- Closes the sawn end of an aluminium guide rail on a bench printer, so that hands and sleeves don't meet its edges.
- The rail's end is 40 wide and 20 high, with corners of radius 1.5. From its centre, two round bores of 4.2 lie 10 to either side on the long axis. They are plain and deep.
- Open slots, 8.8 at the mouth, break the outline on all four sides. The cap should cover their ends.
- It is pushed on by thumb once the rail is in place, without tools or glue. It must stay on when knocked and come off for service.
- Room temperature, some dust.
- Needed: 4,000 a year.

Thumb fitting without glue means that the cap must grip by its own squeeze, so I mould it in soft TPE. Two pegs use the rail's bores and also keep the cap from turning.

Each peg is 4.7 at the tip for a 4.2 bore, 0.5 of squeeze. A solid peg would be stiff to push in, so each is hollow, with a wall of about 1.4. A 0.6 chamfer brings the tip down to 3.5, which finds the bore easily. The pegs are 6 long.

The lid is 40 x 20 x 3 with the rail's own corner radius. Its rim leans in by 2 degrees for release, so it never stands proud of the rail. The mould parts at the face that lies against the rail, with pegs on one side and lid on the other, and needs no slide.

The part in CadQuery (millimetres):

```python
"""Rail cap."""

import cadquery as cq

SIDES = (-1, 1)
BAR, CELL, CORNER_R = 40, 20, 1.5
CELL_CORE = 4.2
CAP_T, PEG_L, PEG_GRIP, DRAFT = 3, 6, 0.5, 1


def end_cap(height, core, pegs):
    """A soft lid for a profile's end; its hollow pegs are squeezed in the cores."""
    outline = cq.Sketch().rect(BAR, height).vertices().fillet(CORNER_R)
    low = cq.Vector(0, 0, -PEG_L)
    peg = cq.Solid.makeCone((core + PEG_GRIP) / 2, (core + PEG_GRIP) / 2 + 0.06, PEG_L, low)
    hollow = cq.Solid.makeCone(core / 2 - 1.1, core / 2 - 1.2, PEG_L, low)
    return (
        cq.Workplane("XY")
        .placeSketch(outline)
        .extrude(CAP_T, taper=2 * DRAFT)
        .edges(">Z")
        .chamfer(0.6)
        .pushPoints(pegs)
        .eachpoint(lambda loc: peg.moved(loc), combine=True)
        .edges("<Z")
        .chamfer(0.6)
        .pushPoints(pegs)
        .eachpoint(lambda loc: hollow.moved(loc), combine="cut")
    )


def make_rail_cap():
    return end_cap(CELL, CELL_CORE, [(s * CELL / 2, 0) for s in SIDES])


result = make_rail_cap()
```
